- A removable cover for the service window in a robot's sloping upper nose, 42° from level.
- The window is 260 × 100 mm. The flat face round it measures about 165 × 420 mm.
- Threads in the hull, from the window's middle: eight M5, at x 0 and ±94 with y ±60, and at x ±140 with y 0.
- A foam seal lies between, and steel washers at the screws hold the cover 1 mm off the hull.
- It carries nothing but the seal's pressure and an occasional hand.
- Sun, rain and dust, IP54.
- One per robot, 20 a year.

With no load but the seal, a flat plate is enough. I cut it by laser from 2 mm 5052 aluminium and powder-coat it for the weather. A moulded cover would need a tool that 20 a year never repay.

At 296 × 134 mm it overlaps the window by 18 mm at the ends and 17 mm above and below, which gives the foam its land. The screw centres are then 7 to 8 mm from the edge.

No screw sits in the corners, so a 22 mm radius takes away the part that nothing would hold down. The land across the corner is still about 20 mm. The eight holes are 5.5 mm, which gives M5 screws 0.5 mm of play to find their threads.

CAD program (FreeCAD, mm):

```python
"""Upper panel."""

import FreeCAD as App
import Part
from FreeCAD import Vector

CLEAR = {3: 3.4, 4: 4.5, 5: 5.5, 6: 6.6, 8: 9, 10: 11, 12: 13.5}
UPPER_H, UPPER_SCREWS = 134, (94, 60)
PANEL_W, PANEL_T, PANEL_R, PANEL_END_SCREW_X = 296, 2, 22, 140


def pair(pitch, at=(0, 0)):
    """Two points along x."""
    return [(at[0] + s * pitch / 2, at[1]) for s in (-1, 1)]


def panel_screws():
    x, y = UPPER_SCREWS
    return [(k * x, s * y) for s in (-1, 1) for k in (-1, 0, 1)] + pair(2 * PANEL_END_SCREW_X)


def holes(d, points):
    """Round holes, to be cut from the panel."""
    return [Part.makeCylinder(d / 2, PANEL_T + 2, Vector(x, y, -1)) for x, y in points]


panel = Part.makeBox(PANEL_W, UPPER_H, PANEL_T, Vector(-PANEL_W / 2, -UPPER_H / 2, 0))
corners = [e for e in panel.Edges if abs(e.Length - PANEL_T) < 1e-6]
panel = panel.makeFillet(PANEL_R, corners)
panel = panel.cut(holes(CLEAR[5], panel_screws()))

result = panel
Part.show(result)
```
